This housing holds a cleaning robot's left drive wheel on its swinging arm, in floor dust; 50,000 a year. Points are x/y/z in mm: back from the arm's pivot, outward from the robot's middle, up from the pivot.

The arm enters from below. It has journals 27 across at y 111–116.5 and 8 across at y 132.5–136.3, a gear case between them that reaches 22 up and 79 back with the wheel raised, a 24.4 motor reaching in to y 78, and a 72 wheel at y 98.6–115.6, 58 from the pivot, swinging 4–34.7° below level under 15 N. Its horn, y 125–128 and 31.7 high, with a flange y 117–128 and 28.5 high, must stop 11 either side of the pivot; a spring pulls it with 14.5 N toward a screw at 75.5/126.5/28.5. A cover closes the journals, with 2.2 screws at −16/86/−21, 17/87/−21 and −16.6/133.5/−13. A switch takes 2 mm screws at 13.7/107/25 and 13.7/113.6/25. Chassis bosses for 2.9 screws stand at −28/120/−12.7, 56/140/−12.7 and 102/110/−12.7. The motor's leads leave inward, and the speaker's pass outside the spring at y 135.

Since the arm comes in from below, I make an open tub in ABS with 2 mm walls, drawn straight down. One flat roof would waste height, so it steps: 33.4 mm above the pivot over the wheel, 22.9 over the gear case and 14 over the motor. The raised wheel's top is at 32, which leaves 1.4 mm.

The journals lie in U-shaped seats, open downward, with 0.3 mm of play; the cover closes them.

The stop carries the real load. At rest the moment on the arm is 15 × 58 − 14.5 × 28.5 = 457 N mm. Backing up adds the tyre's grip on the floor, 40 below the pivot: at most about 15 × 40 = 600 N mm. Together that is 1,057 N mm, or about 44 N at the roof's edge, 24 above the pivot. The horn passes through a window in the roof, 22 mm long, whose ends are the two stops. At the front end I add a box-shaped buttress with a 2.5 mm face, to back the roof's thin edge. Draft leans that face back, by 0.12 mm at its foot, so the horn touches the edge first; even on 2 × 3 mm, 44 N is only 7 MPa, which ABS bears.

Bosses carry the spring's screw and the switch, and three ears 2.5 mm thick sit on the chassis.

The model, in FreeCAD:

```python
"""Left wheel housing, drawn upside down: z counts downward, and the arm's pivot is at x = -44, z = 56."""

import FreeCAD as App
import Part
from FreeCAD import Vector
from math import cos, radians, sin, sqrt, tan


DRAFT = 0.7
WALL, SKIN, THIN = 2, 2.5, 1.6
GAP = 0.3  # between mouldings that meet or run
LEAD_IN = 0.3
BIG, SMALL, TINY = 2.9, 2.2, 2  # thread-forming screws
LEDGE = 71.5
LEDGE_UNDER = LEDGE - SKIN
SWITCH_PITCH = 6.5
PIVOT_X = -44
PIVOT_Z = 56
LIFT = 30.7
CASE_IN, CASE_SPLIT, CASE_OUT = 116.5, 128, 132.5
NECK_IN = 111
JOURNAL_D = 27
TRUNNION_D = 8
TRUNNION_END = 136.3
HORN = 29.5
HORN_R = 3.2
HORN_T = 3
FLANGE_END = 117
COVER_SCREWS = [(-60, 86, 77), (-27, 87, 77), (-60.6, 133.5, LEDGE_UNDER)]
TUB_RIM, TUB_ROOFS = 68.7, (22.6, 33.1, 42, 33.1)  # over wheel, gear case and motor, and ahead of the wheel
TUB_EARS = [(-72, 120), (12, 140), (58, 110)]
SPRING_Y, SPRING_Z, ANCHOR_X = CASE_SPLIT - HORN_T / 2, 27.5, 31.5
DROP_Y, DROP_LEVER = 110.3, (5.5, 11)  # the lever's face and tip, from the switch's middle


def rect(x0, x1, y0, y1, r=0, grow=0):
    """Corners of a rectangle, anticlockwise; r rounds them."""
    x0, x1, y0, y1, r = x0 - grow, x1 + grow, y0 - grow, y1 + grow, r + grow if r else 0
    return [(x0, y0, r), (x1, y0, r), (x1, y1, r), (x0, y1, r)]


def taper(height, draft=DRAFT):
    return abs(height) * tan(radians(draft))


def drafted(corners, z0, z1):
    """A square-cornered outline, anticlockwise, extruded from z0, where it has its size, narrowing toward z1.

    A third number rounds that corner. Inward corners open into cones.
    """
    inset = taper(z1 - z0)
    points = [Vector(c[0], c[1], 0) for c in corners]
    faces, levels = [], ([], [])
    for k, p in enumerate(points):
        r = corners[k][2] if len(corners[k]) > 2 else 0
        u = (p - points[k - 1]).normalize()
        v = (points[(k + 1) % len(points)] - p).normalize()
        if u.cross(v).z < 0:
            centres, radii = (p, p), (0, inset)
        elif r > 0:
            centre = p + (v - u) * r
            centres, radii = (centre, centre), (r, r - inset)
        else:
            centres, radii = (p, p + (v - u) * inset), (0, 0)
        for level, c, radius, z in zip(levels, centres, radii, (z0, z1)):
            c = c + Vector(0, 0, z)
            level.append((c - v * radius, c + (u - v) * (radius / sqrt(2)), c + u * radius))
        if radii[1] > 0:
            slope = Part.makeLine(levels[0][k][0], levels[1][k][0])
            faces.append(slope.revolve(centres[0], u.cross(v), 90))

    for k in range(len(points)):
        n = (k + 1) % len(points)
        a, b = levels[0][k][2], levels[0][n][0]
        c, d = levels[1][n][0], levels[1][k][2]
        faces.append(Part.Face(Part.makePolygon([a, b, c, d, a])))

    for level in levels:
        edges = []
        for (a, middle, b), following in zip(level, level[1:] + level[:1]):
            if (b - a).Length > 1e-6:
                edges.append(Part.Arc(a, middle, b).toShape())
            edges.append(Part.makeLine(b, following[0]))
        faces.append(Part.Face(Part.Wire(edges)))
    return Part.makeSolid(Part.makeShell(faces))


def block(x0, x1, y0, y1, z0, z1):
    return Part.makeBox(x1 - x0, y1 - y0, z1 - z0, Vector(x0, y0, z0))


def cones(points, d0, d1, z0, z1):
    way = Vector(0, 0, 1 if z1 > z0 else -1)
    return [Part.makeCone(d0 / 2, d1 / 2, abs(z1 - z0), Vector(p[0], p[1], z0), way) for p in points]


def bosses(points, d, tip, root):
    """Round bosses, d across at the tip."""
    return cones(points, d, d + 2 * taper(root - tip), tip, root)


def pilots(points, screw, mouth, floor):
    """Cored holes for thread-forming screws, 0.8 d at the mouth, with a lead-in."""
    d = 0.8 * screw
    lead_end = mouth + (2 if floor > mouth else -2) * LEAD_IN
    return (cones(points, d, d - 2 * taper(floor - mouth, 0.55), mouth, floor)
            + cones(points, d + 2 * LEAD_IN, d - 2 * LEAD_IN, mouth, lead_end))


def clearance(points, screw, z0, z1):
    return [Part.makeCylinder((screw + 0.4) / 2, z1 - z0, Vector(p[0], p[1], z0)) for p in points]


def seat(d, y0, y1):
    """Room for a journal along y, widening slightly toward the rim."""
    r0, r1, z1 = d / 2, d / 2 + 0.16, TUB_RIM + 0.1
    s = (r1 - r0) / (z1 - PIVOT_Z)
    c = sqrt(1 - s * s)
    left0, right0 = [Vector(PIVOT_X + side * r0 * c, y0, PIVOT_Z - r0 * s) for side in (-1, 1)]
    left1, right1 = [Vector(PIVOT_X + side * r1 * c, y0, z1 - r1 * s) for side in (-1, 1)]
    wire = Part.Wire([
        Part.Arc(left0, Vector(PIVOT_X, y0, PIVOT_Z - r0), right0).toShape(),
        Part.makeLine(right0, right1),
        Part.Arc(right1, Vector(PIVOT_X, y0, z1 + r1), left1).toShape(),
        Part.makeLine(left1, left0),
    ])
    return Part.Face(wire).extrude(Vector(0, y1 - y0, 0))


HORN_SWING, HORN_RISE = HORN * sin(radians(LIFT / 2)) + HORN_R, HORN * cos(radians(LIFT / 2))
FLANGE_X = PIVOT_X + (WALL - HORN_SWING) * cos(radians(LIFT)) + HORN_RISE * sin(radians(LIFT))  # the tip of the horn's flange, with the wheel fully dropped
DROP_SWITCH = (FLANGE_X - 0.08 + DROP_LEVER[0], DROP_Y, TUB_ROOFS[1] - WALL)


def switch_holes(x, y):
    return [(x + 1.5, y + side * SWITCH_PITCH / 2) for side in (1, -1)]


DROP_SCREWS = switch_holes(*DROP_SWITCH[:2])


def tub_rooms(grow=0):
    """Plans of the wheel housing's rooms: wheel, gear case, motor, and the step ahead of the wheel."""
    case = [(-64.5 - grow, 112.6 - grow), (37 + grow, 112.6 - grow), (37 + grow, 133.8 + grow),
            (-58.2 - grow, 133.8 + grow), (-58.2 - grow, 128 + grow), (-64.5 - grow, 128 + grow)]
    return rect(-14, 51.5, 97.2, 118, 3, grow), case, rect(-57.3, -30.5, 74, 114, 2, grow), rect(-28, 0, 97.2, 118, 3, grow)


def lead_notch():
    return drafted(rect(-55, -36, 66, 76), TUB_RIM + 1, PIVOT_Z - 6)


roof, stop = TUB_ROOFS[1] - WALL, PIVOT_X - HORN_SWING - 0.05
buttress = [
    (-65, FLANGE_END - 0.5), (stop, FLANGE_END - 0.5), (stop, CASE_SPLIT + 0.5), (-65, CASE_SPLIT + 0.5),
    (-65, CASE_SPLIT - 1.5), (stop - SKIN, CASE_SPLIT - 1.5), (stop - SKIN, FLANGE_END + 1.5), (-65, FLANGE_END + 1.5),
]

shell = [drafted(room, TUB_RIM, height - WALL) for room, height in zip(tub_rooms(WALL), TUB_ROOFS)]
shell.append(drafted(rect(PIVOT_X - 6.5, PIVOT_X + 6.5, 134, TRUNNION_END + 2), TUB_RIM, PIVOT_Z - 6.5))
shell += [Part.makeCylinder(4, SKIN, Vector(x, y, TUB_RIM - SKIN)) for x, y in TUB_EARS]
shell += [
    block(TUB_EARS[0][0], -64, TUB_EARS[0][1] - 4, TUB_EARS[0][1] + 4, TUB_RIM - SKIN, TUB_RIM),
    block(TUB_EARS[1][0] - 4, TUB_EARS[1][0] + 4, 134, TUB_EARS[1][1], TUB_RIM - SKIN, TUB_RIM),
    block(52, TUB_EARS[2][0], TUB_EARS[2][1] - 4, TUB_EARS[2][1] + 4, TUB_RIM - SKIN, TUB_RIM),
]
shell += bosses(COVER_SCREWS[:2], 5, COVER_SCREWS[0][2], TUB_RIM)
shell += cones(COVER_SCREWS, 5.2, 5.2 - 2 * taper(6), TUB_RIM, TUB_RIM - 6)
shell += bosses(COVER_SCREWS[2:], 5, LEDGE_UNDER, TUB_RIM)
shell += bosses([(ANCHOR_X, SPRING_Y)], 5.6, SPRING_Z + 0.4, roof + 1)
shell += bosses(DROP_SCREWS, 4.7, roof, TUB_ROOFS[2])
part = shell[0].multiFuse(shell[1:]).removeSplitter()

for room, height in zip(tub_rooms(), TUB_ROOFS):
    part = part.cut(drafted(room, TUB_RIM, height))
part = part.removeSplitter()

fittings = [drafted(rect(-59, -28.2, NECK_IN + 1, NECK_IN + 4.2), TUB_ROOFS[1] - 1, PIVOT_Z + 5)]  # cradle for the neck
fittings += bosses([(ANCHOR_X, SPRING_Y)], 5.4, roof + 7, roof + 1)
fittings += bosses(DROP_SCREWS, 4.4, roof + 9, roof + 1)
fittings.append(drafted(buttress, roof + 1, TUB_ROOFS[2]))  # backs the roof's edge, where the horn bears while the robot stands on its wheels
fittings.append(drafted(buttress, roof + 1, roof - 3))
fittings.append(drafted(rect(-57, 25, SPRING_Y + 4, SPRING_Y + 4 + THIN), roof + 0.5, roof - 9))  # keeps the leads out of the spring
part = part.multiFuse(fittings).removeSplitter()

cuts = [
    seat(JOURNAL_D + GAP, NECK_IN, CASE_IN),
    seat(TRUNNION_D + GAP, CASE_OUT, TRUNNION_END + 0.2),
    block(stop, 2 * PIVOT_X - stop, FLANGE_END - 0.5, CASE_SPLIT + 0.5, roof - 1, roof + 3),  # its ends stop the arm
    lead_notch(),
]
cuts += clearance(TUB_EARS, BIG, TUB_RIM - 4, TUB_RIM + 1)
for x, y, z in COVER_SCREWS:
    cuts += pilots([(x, y)], SMALL, z, z - 5.6)
cuts += pilots([(ANCHOR_X, SPRING_Y)], BIG, SPRING_Z + 0.4, SPRING_Z + 9.8)
cuts += pilots(DROP_SCREWS, TINY, roof, roof + 7.8)
for tool in cuts:
    part = part.cut(tool)

result = part.removeSplitter()
Part.show(result)
```
